- Right half of the forked drawbar between a toy horse and its chariot.
- Datum: x from the horse's crank axis toward the chariot, y from the centre plane, z from the ground.
- Hitch: sleeve on the horse at x -16.8, z 38.6, ending at y 23.1. Its bore is 2.8 mm, 4.4 mm deep. A keyway of 2 mm radius, 2.8 mm deep, opens from 105° to 255° (from +x, upward). The chariot must swing 10° down and 90° up.
- The legs' pins reach y 21.7 as far back as x 32.
- Left half: meets this one at y 0, with a pilot for a 2 x 6 screw at x 63.5, z 16.2 and a 1.7 mm hole at x 77, z 17.8.
- Chariot floor: underside at z 17.4, from x 82. Jaws at y 8 snap over a 3.2 mm bar at x 92.5, z 15.8; guides stand at y 6.1.
- Lifting the toy by its chariot puts 2.4 N on this half's jaws.
- A child must be able to unhitch the horse by hand.
- 100,000 a year.

Unhitching sets the flexibility. The peg reaches 4.2 mm into the sleeve, so the shaft must spread that far without harm. It runs straight past the legs at y 24, about 2.4 mm wide and 3.2 to 3.8 mm high. Over 63 mm of free length the strain is 1.5 x 2.4 x 4.2 / 63² = 0.4%, which ABS takes again and again.

The 2.6 mm peg carries a key 50° wide. In the 150° keyway that leaves exactly the 100° of swing.

Behind the legs the shaft sweeps in and down to the centre plane. There it becomes half of a flat tongue, 6 mm wide and 1.3 mm thick under the floor. A 3.2 mm cross pin sticks out to y 10.2 for the jaws. With 2.4 N at 2 mm from the tongue it sees 1.5 MPa.

A dowel and one screw join the halves, with the screw's head sunk in a pocket on this side. The piece is injection moulded with a curved parting that follows the sweep.

CAD program (FreeCAD, mm):

```python
"""Shaft right. x is the brief's x, y is its z (height above ground), and z is its y with the sign turned: built at positive z, then mirrored at the end.
SHAFT_ROWS is written in the brief's own axes. CRANK_Z, AXLE_Z, FLOOR_PEG_Z, TONGUE_Z and CROSS_PIN_Z are heights too, the brief's z; LEG_Z and LINK_Z lie along the program's z."""

import math
import FreeCAD as App
import Part
from FreeCAD import Vector

LEAST_DRAFT = 0.6
RIB = 1.0
PLAY = 0.2  # running fits, on the diameter and end to end
SLIP = 0.1  # locating pegs
LEAD_IN = 0.3
DOWEL_D = 1.6  # locating pegs
SCREW_CLEAR, SCREW_POCKET = 2.3, 4.2
SCREW_CLAMP = 1.5  # under the head; the rest of the screw, 2.25 diameters, is in its boss
CRANK_THROW = 5.0
CRANK_ANGLE = -90  # the left crank pin; the right one is opposite
PIVOT_X = 16.8  # shoulder and hip pivots, before and behind the crankshaft
UPPER_LINK_L, LOWER_LINK_L = 18.8, 29.0
ROCKER_L, ROCKER_ARM, ROCKER_ANGLE = 12.3, 9.0, 88  # shoulder and haunch: to the link's post, to the rod's peg, and between them
THIGH_L, ROD_L = 21.0, 22.5
KNEE_ARM = 7.5
FORE, HIND = -1, 1
LEFT, RIGHT = 1, -1
LEG_Z = 12.6
LEG_HALF = 2.3
LINK_Z = LEG_Z + LEG_HALF + PLAY
HITCH_SLEEVE_L = 8.0
HITCH_POST_L = 3.0
HITCH_LEDGE = 0.6
DOWEL_L = 2.2
HOOF = {FORE: (0.4, -16.4), HIND: (-1.4, -16.4)}
HOOF_R = 1.8
TYRE_D = 33.0
AXLE_Z = TYRE_D / 2
FLOOR_X = 82.0
FLOOR_H = 3.8
FLOOR_PEG_Z = 2.4
FLOOR_TOP = AXLE_Z + FLOOR_PEG_Z + 2.3
FLOOR_CLIP_X = 10.5
TONGUE_L, TONGUE_T, TONGUE_HALF = 17.0, 1.3, 6.0
TONGUE_Z = FLOOR_TOP - FLOOR_H - TONGUE_T
CROSS_PIN_D, CROSS_PIN_HALF = 3.2, 10.2  # on the tongue: the floor's jaws snap over it from above
CROSS_PIN_Z = FLOOR_TOP - FLOOR_H - CROSS_PIN_D / 2
STEM_TOP = TONGUE_Z + 3.4
SHAFT_ROWS = [  # x, inner and outer y, middle z, height
    (-25.5, 23.8, 26.2, 38.1, 3.8), (-17, 23.9, 26.3, 38.7, 3.6), (-4, 24.1, 26.5, 39.6, 3.4), (14, 24.3, 26.7, 39, 3.2), (29, 24, 26.5, 35.4, 3.2), (39, 22.8, 25.5, 30.4, 3.3),
    (46.5, 20.2, 23.3, 25.6, 3.4), (52, 15.8, 20.2, 22, 3.4), (55.5, 10.4, 16.6, 20, 3.3), (57.6, 4.8, 13.4, 18.8, 3.2), (59.2, -1.5, 10.6, 18.2, 3.2), (61.4, -6, 8, 17.9, 3.1),
    (67, -5.4, 5.4, 17.8, 2.8)]
STEM_X = 61.0
SHAFT_SCREW, SHAFT_BOSS_HALF = (63.5, 16.2), 6.1  # under the fork
SHAFT_DOWEL = (77, (TONGUE_Z + STEM_TOP) / 2)
HITCH_BOSS_D, HITCH_PEG_D = 4.0, 2.6  # each shaft's peg turns in its sleeve, and springs out of it when the shafts are spread
HITCH_KEY_R, HITCH_KEY_ANGLE, HITCH_KEY_L = 1.9, 50, 2.8  # a key on the peg meets the ends of a wide keyway in the sleeve
HITCH_RANGE = [-10, 90]  # between those stops the reins stay slack; walking takes -6 to 3


def polar(origin, radius, angle):
    return origin[0] + radius * math.cos(math.radians(angle)), origin[1] + radius * math.sin(math.radians(angle))


def heading(start, end):
    return math.degrees(math.atan2(end[1] - start[1], end[0] - start[0]))


def meet(a, from_a, b, from_b, turn):
    """The point at these distances from a and b; turn 1 takes the one to the left of the line from a to b."""
    span = math.dist(a, b)
    return polar(a, from_a, heading(a, b) + turn * math.degrees(math.acos((from_a ** 2 + span ** 2 - from_b ** 2) / (2 * from_a * span))))


def leg(end, side, crank_angle=CRANK_ANGLE):
    """The six pivots of one leg."""
    pivot, crank = (end * PIVOT_X, 0), polar((0, 0), side * CRANK_THROW, crank_angle)
    top = meet(pivot, ROCKER_L, crank, UPPER_LINK_L, -end)
    knee = meet(pivot, THIGH_L, crank, LOWER_LINK_L, end)
    rod_top = polar(pivot, ROCKER_ARM, heading(pivot, top) - end * ROCKER_ANGLE)
    return {"pivot": pivot, "crank": crank, "top": top, "knee": knee, "rod top": rod_top, "rod foot": meet(knee, KNEE_ARM, rod_top, ROD_L, -end)}


def cannon_angle(end, pivots):
    return heading(pivots["knee"], pivots["rod foot"]) + 90 * (end - 1)


def hoof_depth(end, side):
    pivots = leg(end, side)
    return HOOF_R - polar(pivots["knee"], math.hypot(*HOOF[end]), heading((0, 0), HOOF[end]) + cannon_angle(end, pivots))[1]


CRANK_Z = max(hoof_depth(end, side) for end in (FORE, HIND) for side in (LEFT, RIGHT))


def rod(at, d, start, end, draft=0.0, lead=0.0):
    """A round feature along z from start to end, d across at its end. lead chamfers a peg's end."""
    way = math.copysign(1, end - start)
    r, length = d / 2, abs(end - start)
    base, direction = Vector(at[0], at[1], start), Vector(0, 0, way)
    if draft:
        root = r + length * math.tan(math.radians(draft))
        return Part.makeCone(root, r, length, base, direction)
    body = Part.makeCylinder(r, length - lead, base, direction)
    if lead:
        body = body.fuse(Part.makeCone(r, r - lead * 0.6, lead, Vector(at[0], at[1], end - way * lead), direction))
    return body


def inset(corners, distance):
    """The corners of a counter-clockwise polygon with each side moved inwards."""
    moved = []
    for before, corner, after in zip(corners[-1:] + corners[:-1], corners, corners[1:] + corners[:1]):
        m = Vector(0, 0, 1).cross((corner - before).normalize())
        n = Vector(0, 0, 1).cross((after - corner).normalize())
        moved.append(corner + (m + n) * (distance / (1 + m.dot(n))))
    return moved


def shaft_sections(count=24):
    """SHAFT_ROWS at even steps along the shaft."""
    places = [Vector(x, (a + b) / 2, z) for x, a, b, z, _ in SHAFT_ROWS]
    knots = [0.0]
    for a, b in zip(places, places[1:]):
        knots.append(knots[-1] + (b - a).Length ** 0.7)
    path = Part.BSplineCurve()
    path.interpolate(Points=places, Parameters=knots)
    sizes = Part.BSplineCurve()
    sizes.interpolate(Points=[Vector(k, row[2] - row[1], row[4]) for k, row in zip(knots, SHAFT_ROWS)], Parameters=knots)
    steps = [knots[-1] * k / count for k in range(count + 1)]
    return [(path.value(s), sizes.value(s)) for s in steps]


def oval(centre, size):
    poles = ((1, 0), (1, 0.8), (1, 1.04), (0, 1.04), (-1, 1.04), (-1, 0.8), (-1, 0))
    edges = []
    for hand in (1, -1):
        curve = Part.BezierCurve()
        curve.setPoles([Vector(centre.x, centre.z + hand * up * size.z / 2, centre.y + hand * out * size.y / 2) for out, up in poles])
        edges.append(curve.toShape())
    return Part.Wire(edges)


sleeve_end, hitch, tongue_top = LINK_Z + HITCH_SLEEVE_L + PLAY, (-PIVOT_X, CRANK_Z), TONGUE_Z + TONGUE_T
tip, cross_pin = FLOOR_X + TONGUE_L, (FLOOR_X + FLOOR_CLIP_X, CROSS_PIN_Z)

shaft = Part.makeLoft([oval(*row) for row in shaft_sections()], True, False, False, 8)
shaft = shaft.common(Part.makeBox(200, 100, 50, Vector(-50, 0, 0)))

corners = [Vector(x, y, 0) for x, y in [
    (STEM_X, TONGUE_Z), (tip - 1, TONGUE_Z), (tip, TONGUE_Z + PLAY), (tip, tongue_top - PLAY), (tip - 1, tongue_top), (FLOOR_X - 0.1, tongue_top),
    (FLOOR_X - 0.1, STEM_TOP), (STEM_X, STEM_TOP)]]
end_corners = [p + Vector(0, 0, TONGUE_HALF) for p in inset(corners, TONGUE_HALF * math.tan(math.radians(LEAST_DRAFT)))]
stem = Part.makeLoft([Part.makePolygon(points + points[:1]) for points in (corners, end_corners)], True, True)

key = Part.makeCylinder(HITCH_KEY_R, HITCH_KEY_L, Vector(*hitch, sleeve_end - HITCH_KEY_L), Vector(0, 0, 1), HITCH_KEY_ANGLE)
key = key.rotated(Vector(*hitch, 0), Vector(0, 0, 1), 180 - sum(HITCH_RANGE) / 2 - HITCH_KEY_ANGLE / 2)

shaft = shaft.multiFuse([
    stem,
    rod(cross_pin, CROSS_PIN_D + SLIP, 0, TONGUE_HALF, draft=LEAST_DRAFT),
    rod(cross_pin, CROSS_PIN_D, TONGUE_HALF, CROSS_PIN_HALF, lead=LEAD_IN),
    rod(SHAFT_SCREW, SCREW_POCKET + 2 * RIB, 0, SHAFT_BOSS_HALF, draft=LEAST_DRAFT),
    rod(hitch, HITCH_BOSS_D, sum(SHAFT_ROWS[1][1:3]) / 2 + 0.1, sleeve_end, draft=1),
    rod(hitch, HITCH_PEG_D, sleeve_end, LINK_Z + HITCH_POST_L + HITCH_LEDGE + PLAY, lead=LEAD_IN),
    key,
    rod(SHAFT_DOWEL, DOWEL_D, 0, -DOWEL_L, lead=LEAD_IN),
]).removeSplitter()
shaft = shaft.cut(rod(SHAFT_SCREW, SCREW_POCKET, 2 * TONGUE_HALF, SCREW_CLAMP, draft=LEAST_DRAFT))
shaft = shaft.cut(rod(SHAFT_SCREW, SCREW_CLEAR, SCREW_CLAMP, 0)).removeSplitter()

result = shaft.mirror(Vector(0, 0, 0), Vector(0, 0, 1))
Part.show(result)
```
